In a vacuum gate valve, a spring pulls each of two plates inward onto the balls that later spread them. Take the plate's centre as x = 0 and heights from the mid-plane. The spring lies on a stop whose face is 1.5 mm high and which has two holes for 2.5 mm rivets at x = 37, 3.5 mm either side of the centre line. It pulls at x = 0 on a strap whose bearing face is 4.1 mm high at rest and 1.9 mm higher when the valve locks. Up to x = 5.5 it passes through a 6 mm gap between lugs. Its root slides in a pocket 24.6 mm wide that ends at x = 44 with corners of 3.5 mm radius, and that end wall drags the plates open. At least 40 N is wanted at rest, ungreased, in vacuum, with bakes at 200 °C shut and 250 °C open. The yearly need is 2,000.

A flat leaf suits the low room between the plates. It is cut from 1 mm spring-hard 301 sheet and is flat when free; the strap bends it up by 4.1 - 1.5 = 2.6 mm.

The plan tapers from 24 mm at x = 34 to 5 mm at the tip, so the bending is shared along the length. Taken as a triangle held at x = 34, it pulls 2.6 × 193,000 × 24/(6 × 34³) = 51 N at rest. But the rivets hold it at x = 37, and those 3 mm bend too, which leaves 51 × (34³/2)/(34³/2 + (37³ - 34³)/3) = 43 N. Some give at the rivets will lower that further, with only 3 N to spare, so the force is to be measured, and again after a bake at 250 °C open and one at 200 °C shut, which holds the leaf at its furthest bend. The stress across the rivet holes is already 6 × 43 × 37/(24 - 2 × 2.6) = 510 MPa, which would leave a soft stainless leaf permanently bent. Locking bends the leaf by 4.5 mm and raises this to 880 MPa, so the sheet must be full hard, with a yield strength of at least 965 MPa.

The 5 mm tip clears the 6 mm gap between the lugs and reaches 4 mm past the point where it bears on the strap. The 24 mm root slides in its pocket with 0.3 mm a side, and its end at x = 44 takes the pull on opening.

CAD program (CadQuery, mm):

```python
"""Leaf spring. Flat when free; the strap bends it up, so that it pulls its plate onto the balls."""

from math import atan, cos, degrees, radians, sin
import cadquery as cq

BALL_D, LIFT = 6, 1.9
PLATE_Z = BALL_D - LIFT
STOP_T = 3
LUG_X = 5.5
LEAF_T = 1
LEAF_W = 24
LEAF_TIP_W = 5
LEAF_TIP = -4
LEAF_ROOT = 34
LEAF_END = 44
LEAF_SLOPE = 2 * degrees(atan((PLATE_Z - STOP_T / 2) / LEAF_ROOT))
LEAF_BEND = LEAF_ROOT / sin(radians(LEAF_SLOPE))
RIVETS, RIVET_HOLE = [(37, 3.5), (37, -3.5)], 2.6


def leaf_plan(tip=LEAF_TIP):
    half = [(tip, LEAF_TIP_W / 2), (LUG_X + 2, LEAF_TIP_W / 2), (LEAF_ROOT, LEAF_W / 2), (LEAF_END, LEAF_W / 2)]
    outline = [(x, -y) for x, y in half] + half[::-1]
    return (
        cq.Sketch()
        .polygon(outline + outline[:1])
        .vertices(">X").fillet(3.5).reset()
        .vertices("<X").fillet(1).reset()
        .push(RIVETS).circle(RIVET_HOLE / 2, mode="s").reset()
    )


def bend_point(radius, angle):
    """Point on the bend, at an angle back from the root."""
    a = radians(angle)
    return LEAF_ROOT - radius * sin(a), STOP_T / 2 + LEAF_BEND - radius * cos(a)


# The bend runs on past the tip; the plan trims it.
inner = LEAF_BEND - LEAF_T
strip = (
    cq.Workplane("XZ")
    .moveTo(LEAF_ROOT, STOP_T / 2)
    .lineTo(LEAF_END, STOP_T / 2)
    .lineTo(LEAF_END, STOP_T / 2 + LEAF_T)
    .lineTo(LEAF_ROOT, STOP_T / 2 + LEAF_T)
    .threePointArc(bend_point(inner, LEAF_SLOPE), bend_point(inner, 2 * LEAF_SLOPE))
    .lineTo(*bend_point(LEAF_BEND, 2 * LEAF_SLOPE))
    .threePointArc(bend_point(LEAF_BEND, LEAF_SLOPE), (LEAF_ROOT, STOP_T / 2))
    .close()
    .extrude(LEAF_W, both=True)
)

result = strip.intersect(cq.Workplane("XY").placeSketch(leaf_plan()).extrude(2 * PLATE_Z))
```
